- The upper rim of a welded box that guides a hitch's column. A locating plate is bolted down on it.
- Datum: centre of the box; x across the truck, y along it.
- Side walls below: outer faces at x ±57, 6 mm thick, 280 mm long. End walls below: y 97 to 103 at both ends.
- The 88.9 mm square column passes through, centred at y +51 or y −51.
- Four 5/8 in bolts run through the box at x ±35, y ±122.
- In hard braking the locating plate pushes along y with up to 71 kN, by friction or through the bolts.
- The locating plate needs a flat seat.
- Outdoor use with road salt; 1,500 a year.

Two column positions call for one long opening. It is 94.9 × 194 mm, which leaves 3 mm beside the column and 1.5 mm at the ends. The locating plate does the guiding, so this edge need not be close.

The outside is 114 × 280 mm, flush with the side walls. That leaves strips 9.5 mm wide along the sides, lying on the 6 mm walls, and 43 mm of plate at each end for the bolts.

I use 6 mm S355. If friction gave no help, each bolt would bear with 71,000 / 4 / (15.88 × 6) = 186 MPa, against a yield of 355 MPa. The bolt holes are 17 mm, with 9.5 mm of plate left to the end edge.

One laser cut makes the whole part. It is then welded to the side walls and powder coated with the box.

CAD program (FreeCAD, mm):

```python
"""Top frame."""

import FreeCAD as App
import Part
from FreeCAD import Vector

SIDES = (-1, 1)
T = 6  # plate, where no other thickness is named
BOX_X = 57
BOX_Y = 140
END_Y = 97
BOLTS = [(sx * 35, sy * 122) for sy in SIDES for sx in SIDES]
BOLT_HOLE = 17
COLUMN = 88.9


def rounded_plate(x, y):
    """A plate centred on the origin, its upright edges rounded."""
    plate = Part.makeBox(x, y, T, Vector(-x / 2, -y / 2, 0))
    upright = [e for e in plate.Edges if e.BoundBox.ZLength > T / 2]
    return plate.makeFillet(6, upright)


def box_openings():
    """The column's way through the box, and the holes of the plate bolts."""
    column = rounded_plate(COLUMN + 6, 2 * END_Y)
    bolts = [Part.makeCylinder(BOLT_HOLE / 2, T, Vector(x, y, 0)) for x, y in BOLTS]
    return [column] + bolts


frame = rounded_plate(2 * BOX_X, 2 * BOX_Y).cut(box_openings())

result = frame
Part.show(result)
```
